We need the upright for an outdoor camera gantry, 30 a year. It stands on a 10 mm base plate and carries a top plate whose underside is 1,847 mm above the base plate's underside, our datum. Both are welded on.

A boom turns on the top plate and bends the upright with 800 N m, in any direction. The top may tilt 3 mrad at most.

Cables run inside. They pass rubber bushes for a 50 mm hole at 778 and a 32 mm hole at 1,525, both on the side that faces the cabinet. The top plate has tapped holes on a 100 mm circle, M8, which must stay open below.

A sheet-metal drive box laps both flanks, square to the ports, with three M4 screws a side at 1,511, 1,660 and 1,809. Straps made to suit hold the cabinet. Rain and mud.

Tilt decides the section. A round tube is equally stiff whichever way the boom points and leaves a cable way inside. At 127 x 4.5 mm its second moment is 3.25 million mm⁴, so 800 N m over 1,837 mm tilts the top 2.2 mrad, inside the 3 allowed. Nominal stress is low, about 23 MPa beside the larger port, so plain S235 will do, and it welds easily to both plates.

The 118 mm bore also clears the M8 holes, which reach out to 108 mm.

The tube is sawn to 1,837 mm, from the base plate's top to the top plate's underside. Both ports go through one wall only, to leave the far side whole. The six M4 threads are cut straight into the 4.5 mm wall, which gives six turns, so the drive box needs no welded nuts. Ports and threads are made in one jig, which keeps them square to each other.

CAD program (build123d, mm):

```python
"""Post."""

from collections import namedtuple
from build123d import *

X = Vector(1, 0, 0)
Y = Vector(0, 1, 0)
CUT = Mode.SUBTRACT
BOTH = (-1, 1)
SHEET = 1.5  # covers and cabinet
BASE_T = 10
POST_D = 127
POST_WALL = 4.5
DECK_Z = 1862
DECK_T = 15
POST_PORTS = ((778, 50), (1525, 32))  # cable ports, height and diameter: under the cabinet, in the drive box


def frame(origin, z, x=None):
    """A place whose z points along z."""
    return Location(Plane(origin=origin, z_dir=z, x_dir=x or (X if abs(Vector(z).X) < 0.9 else Y)))


Screws = namedtuple("Screws", "kind d length grip seats")
BUTTON = "ISO7380"
PITCH = {3: 0.5, 4: 0.7, 5: 0.8, 6: 1, 8: 1.25, 10: 1.5, 12: 1.75}
SLEW_COVER_SCREWS = Screws(BUTTON, 4, 6, SHEET, [frame((0, s * (POST_D / 2 + SHEET), z), s * Y) for s in BOTH for z in (1511, 1660, 1809)])


def rounds(places, d, z0, z1, mode=Mode.ADD):
    """A cylinder from z0 to z1 at each place."""
    with Locations(*[place * Pos(0, 0, (z0 + z1) / 2) for place in places]):
        Cylinder(d / 2, abs(z1 - z0), mode=mode)


def disc(d, z0, z1, mode=Mode.ADD):
    rounds([Location()], d, z0, z1, mode)


def tap(screws, through=None):
    """Threads under the clamped piece: through a wall, or blind with the tap drill three pitches deeper."""
    pitch, top = PITCH[screws.d], 0.5 - screws.grip
    if through:
        rounds(screws.seats, screws.d, top, -screws.grip - through - 0.5, CUT)
    else:
        rounds(screws.seats, screws.d, top, -screws.length - 2 * pitch, CUT)
        rounds(screws.seats, round(screws.d - pitch + 0.01, 1), top, -screws.length - 5 * pitch, CUT)


with BuildPart() as post:
    disc(POST_D, BASE_T, DECK_Z - DECK_T)
    disc(POST_D - 2 * POST_WALL, 0, DECK_Z, CUT)
    for z, d in POST_PORTS:
        rounds([frame((0, 0, z), X)], d, 0, POST_D, CUT)
    tap(SLEW_COVER_SCREWS, through=POST_WALL)

result = post.part
```
